Background: a drone's spray lance has a carbon outer tube, 26 mm outside with a 1 mm wall. Two brackets hold it, each by a thumb screw. The screw must never press on the carbon, so something has to go between.

- The tube is ground to within 0.05 mm, and the part is bonded to it.
- Each bracket has an eye of 30.2 mm bore, 12 mm long. The lance slides in endwise, by hand.
- An M5 thumb screw with a flat 3.8 mm point comes in radially at the middle of the eye.
- The screw must also hold the lance against 100 N along its axis. Across it, the load is 150 N.
- Rain and powder dust.
- The yearly need is 400.

Between a 26 mm tube and a 30.2 mm eye there are only some 2 mm, so this is a thin turned ring, 26.1 mm inside for the glue and 30 outside.

A groove at the middle, 6 mm wide and 1 mm deep, takes the screw's point. Its flanks hold the lance endwise by form, so the grip doesn't depend on how hard the crew tightens. Any burr the point raises stays below the outside, and the ring still slides out of the eye.

Only 0.95 mm of metal is left under the point, so I use 7075-T6, which dents less than ordinary alloys.

The ring is 24 mm long. That gives 1,960 mm² of bond, and 100 N is only 0.05 MPa. Both ends are bevelled by 0.8 mm to find the eye.

The model, in build123d:

```python
"""Lance ring."""

from functools import cache
from build123d import *

BOND = 0.1  # play of a bonded tube in its socket
LANCE_D = (26, 21, 16, 11)
RING_D, RING_HALF, RING_GROOVE_D, RING_GROOVE_HALF = 30, 12, 28, 3  # the thumb screws bear in these grooves, never on the thin tube
RING_OUTLINE = [(r, side * s) for side in (1, -1) for r, s in [((LANCE_D[0] + BOND) / 2, RING_HALF), (RING_D / 2 - 0.8, RING_HALF),
                (RING_D / 2, RING_HALF - 0.8), (RING_D / 2, RING_GROOVE_HALF), (RING_GROOVE_D / 2, RING_GROOVE_HALF)][::side]]


def turned(outline, about=Axis.Z, mode=Mode.ADD):
    """Revolves a closed outline of (radius, length) points."""
    with BuildSketch(Plane.XZ) as section:
        Polygon(*(outline if about == Axis.Z else [(x, r) for r, x in outline]), align=None)
    revolve(section.sketch, about, mode=mode)


@cache
def make_lance_ring():
    with BuildPart() as ring:
        turned(RING_OUTLINE)
    return ring.part


result = make_lance_ring()
```
